Two identical keys line up a rotary table with a T-slot of the machine it is bolted to. Clamps hold the table down; the keys only stop it from shifting sideways or twisting.

- Machine: T-slot 18 mm wide.
- Table: a keyway 18 mm wide and 5 mm deep along the cast-iron base. The keys are centred 20 and 117 mm from the housing's back face. Above the keyway there is at least 14 mm of iron at both places, which may be tapped.
- An open slot for the holding-down stud begins 127 mm from the back face. The keys must stay clear of it.
- Load: if the clamps slip, 350 N m about the vertical axis, shared as a pair of forces 97 mm apart.
- The keys stay on the table when it is lifted and set down on other machines, in coolant and chips.
- Quantity: 2,000 a year.

The width does the work here, since it sets how squarely the table sits. Each key is milled from C45, hardened to 45 HRC so that repeated setting-down does not bruise it, then ground to 17.98 mm and blackened. The 0.02 mm of play over 97 mm lets the table twist by about 40 arc seconds in an exact 18 mm slot. The keys have as much play in the keyway, which can bring the twist to 85 arc seconds, so both are pressed against the same side of the keyway while their screws are tightened.

The key is 10 mm high: 5 mm fills the keyway and 5 mm enters the machine's slot. At 18 mm long, the front key ends 1 mm before the stud slot.

The edges round the bottom face have a 1 mm × 45° chamfer. With only 0.01 mm to spare on each side, sharp ones would land on the edges of the machine's slot and bruise them.

The twisting load gives 350 / 0.097 = 3.6 kN on a key. Between the 2 mm corner radii, 14 × 5 mm of flank carries it in the keyway, at 52 MPa. The chamfer leaves 14 × 4 mm in the machine's slot, at 64 MPa, which hardened steel and cast iron both bear.

One M6 cap screw holds the key from below. Its head sits in an 11 mm counterbore 6.5 mm deep, 0.5 mm under the surface, and 3.5 mm of steel remains beneath it.

CAD program (FreeCAD, mm):

```python
"""Base key, drawn upside down: z = 0 is the underside, in the machine's slot; z = -10 lies against the keyway's floor."""

import FreeCAD as App
import Part
from FreeCAD import Vector

M6_CLEAR = 6.6
REGISTER = 0.02
KEY_W = 18
KEY_L = 18
KEY_H = 10
KEY_SEAT, KEY_R = 6.5, 2
KEY_HEAD = 11
KEY_BEVEL = 1  # leads the key into the machine's slot

width = KEY_W - REGISTER
key = Part.makeBox(width, KEY_L, KEY_H, Vector(-width / 2, -KEY_L / 2, -KEY_H))
upright = [e for e in key.Edges if abs(e.BoundBox.ZLength - KEY_H) < 0.001]
key = key.makeFillet(KEY_R, upright)
lower = [e for e in key.Edges if e.BoundBox.ZMin > -0.1]  # round the underside
key = key.makeChamfer(KEY_BEVEL, lower)

through = Part.makeCylinder(M6_CLEAR / 2, KEY_H, Vector(0, 0, -KEY_H))
seat = Part.makeCylinder(KEY_HEAD / 2, KEY_SEAT, Vector(0, 0, -KEY_SEAT))
key = key.cut(through).cut(seat).removeSplitter()

result = key
Part.show(result)
```
